- The moving half of the contact pair in a 12 kV vacuum interrupter. It carries 630 A, breaks 20 kA and closes onto a 50 kA peak. One per phase, 3,000 a year.
- Datum: the end shoulder of the copper stem, 27 mm across, with a spigot 13.9 mm in diameter and 3 mm long.
- With the breaker open, the facing contact is 17 mm from that shoulder, and the gap must be 9 mm.
- The facing contact is 48 mm across and touches outside a 20 mm circle. Four slots, 2.5 mm wide, start 15 mm from its axis, at 73° to the radius there, and run straight out through the rim, clockwise as seen on its face.
- A shield with a bore of 62 mm or more surrounds both.
- Closed, a spring presses the pair together with 1,610 N. The pair may wear by 3 mm in all.
- It must withstand a 75 kV impulse when open, and must not weld shut.

An arc that stands still would melt the face, so the contact has to make it run. Four slots divide the disc into petals. They slant anticlockwise as seen on this face, so that they lie over the facing slots. Current then runs out along one petal and back along the one opposite, and its field drives the arc round the rim.

Copper-chromium conducts well, and its chromium resists welding and erosion. The powder is pressed with slots, recess and socket in one tool and sintered under vacuum; the slots go straight through, so the punches can withdraw. The rim's rounds are turned after sintering, because a punch that pressed them would end in a knife edge.

The 17 mm less the gap of 9 makes it 8 mm thick. A 3 mm socket takes the stem's spigot. Even if all 3 mm of wear fell on this side, at least 2 mm would remain above the spigot.

The middle is sunk 1.6 mm inside a 20 mm circle, so the pair touches further out. The arc wears the faces round the two middles. Sunk by only 1 mm each, these would meet after 2 of the 3 mm of wear, and the arc would start where no petal drives it. The facing contact's designer is asked to sink its middle by 1.6 mm too, which gives 3.2 mm together. Here it leaves 3.4 mm above the spigot. The rim is rounded by 2 mm in front, because a sharp edge would concentrate the field.

The part in CadQuery (millimetres):

```python
"""Moving contact, the mirror image of the fixed one. Its face is Z = 0, and its back, at Z = 8, lies on the stem's shoulder. The pair is brazed with slot over slot, so that the current runs out along one petal and back along the one that faces it."""

from math import atan2, degrees, hypot
import cadquery as cq

CONTACT_D = 48
CONTACT_THICK = 8
CONTACT_SPIGOT = (14, 3)
CONTACT_SLOTS = 4
CONTACT_SINK = 1.6  # in each contact, so that the middles stay apart through 3 mm of wear


def make_fixed_contact():
    """Its face is Z = 0. The slanted slots drive the arc round the rim."""
    socket, deep = CONTACT_SPIGOT
    rim = CONTACT_D / 2
    contact = (
        cq.Workplane("XZ")
        .moveTo(0, CONTACT_SINK)
        .lineTo(9, CONTACT_SINK)
        .lineTo(10, 0)
        .lineTo(rim - 2, 0)
        .tangentArcPoint((rim, 2), relative=False)
        .lineTo(rim, CONTACT_THICK - 1)
        .tangentArcPoint((rim - 1, CONTACT_THICK), relative=False)
        .lineTo(socket / 2, CONTACT_THICK)
        .lineTo(socket / 2, CONTACT_THICK - deep)
        .lineTo(0, CONTACT_THICK - deep)
        .close()
        .revolve(360, (0, 0, 0), (0, 1, 0))
    )
    slot = (
        cq.Workplane("XY")
        .center(15 + 6 / 2, 20 / 2)
        .slot2D(hypot(6, 20) + 2 * 1.25, 2 * 1.25, degrees(atan2(20, 6)))
        .extrude(CONTACT_THICK)
    )
    for i in range(CONTACT_SLOTS):
        contact = contact.cut(slot.rotate((0, 0, 0), (0, 0, 1), i * 360 / CONTACT_SLOTS))
    return contact


result = make_fixed_contact().mirror("XZ")
```
